- Holds one of two hinges of a hand-swung wall crane. 600 a year, indoors.
- Datum: the upright pivot axis, at the hinge's mid-height. The wall face is 62 mm behind it.
- Wall: two M16 or 5/8 in bolts at mid-height, 70 apart, side by side.
- Pivot: a sleeve 19.85 across and 104.5 long, held above and below the bracket. An M12 bolt at 50 N m must end up clamping the sleeve's ends.
- Bracket: 80 high, 24 in radius round the axis, on a 3 thick thrust washer. End play 1 to 3.
- A flat plate on the bracket, 112 wide and 70 from the axis, sweeps round at least 90 degrees each way.
- Loads: 5.4 kN level, from or toward the wall or, with the crane swung aside, along it; and up to 2.4 kN down. A hard push at the end of swing can press the plate on this part with 12 kN.

The part must hold the sleeve at both ends and bolt flat to the wall, so I bend a channel from 10 mm S235, laser-cut first. The inside height is 85: bracket 80, washer 3, play 2. Outside it is 105, so the bolt springs the legs in by 0.5 before it clamps the 104.5 sleeve.

The pivot holes are reamed to 20 in line after bending, because a bend would not keep two finished holes true. The inside bend radius is 12.

Pulled by 5.4 kN, the web bends between its 17.5 wall holes at 2700 × 47.5 / 1417 = 91 MPa. The sprung legs add lasting bending in the same place, so the clamped channel must be tested under load.

The legs taper from 120 wide to 70 at the tip. Square legs would pass the sweeping plate with only 0.5 to spare; tapered, they leave 10 over the 90 degrees each way. The plate finally meets the rear edges at about 100 degrees. The 12 kN stop load then acts mostly along the wall, in the plane of the legs; how web and bolts carry it must be tested.

The model, in CadQuery:

```python
"""Wall channel."""

import cadquery as cq

THICK = 10
CHANNEL_H, CHANNEL_W, CHANNEL_BACK, CHANNEL_NOSE = 105, 120, 62, 35
CHANNEL_TIP_W, CHANNEL_TIP_R, CHANNEL_TAPER_X = 70, 15, 20
BEND_R = 12  # least inside radius in this plate
WALL_HOLE, WALL_HOLE_PITCH = 17.5, 70  # ISO 273 holes for M16 or 5/8 in wall bolts
PIVOT_HOLE = 20

depth = CHANNEL_NOSE + CHANNEL_BACK
cavity = (
    cq.Workplane("XZ")
    .moveTo(-CHANNEL_NOSE, 0)
    .rect(depth - THICK, CHANNEL_H - 2 * THICK, centered=(False, True))
    .extrude(CHANNEL_W / 2, both=True)
    .edges("|Y and >X")
    .fillet(BEND_R)
)
section = (
    cq.Workplane("XZ")
    .moveTo(-CHANNEL_NOSE, 0)
    .rect(depth, CHANNEL_H, centered=(False, True))
    .extrude(CHANNEL_W / 2, both=True)
    .edges("|Y and >X")
    .fillet(BEND_R + THICK)
    .cut(cavity)
)

half = [(-CHANNEL_NOSE, CHANNEL_TIP_W / 2), (CHANNEL_TAPER_X, CHANNEL_W / 2), (CHANNEL_BACK, CHANNEL_W / 2)]
plan = (
    cq.Workplane("XY")
    .polyline([(x, -y) for x, y in half] + half[::-1])
    .close()
    .extrude(CHANNEL_H, both=True)
    .edges("|Z and <X")
    .fillet(CHANNEL_TIP_R)
)

channel = (
    section.intersect(plan)
    .copyWorkplane(cq.Workplane("XY", origin=(0, 0, CHANNEL_H / 2)))
    .pushPoints([(0, 0)])
    .hole(PIVOT_HOLE)
    .copyWorkplane(cq.Workplane("YZ", origin=(CHANNEL_BACK, 0, 0)))
    .pushPoints([(-WALL_HOLE_PITCH / 2, 0), (WALL_HOLE_PITCH / 2, 0)])
    .hole(WALL_HOLE, THICK)
)

result = channel
```
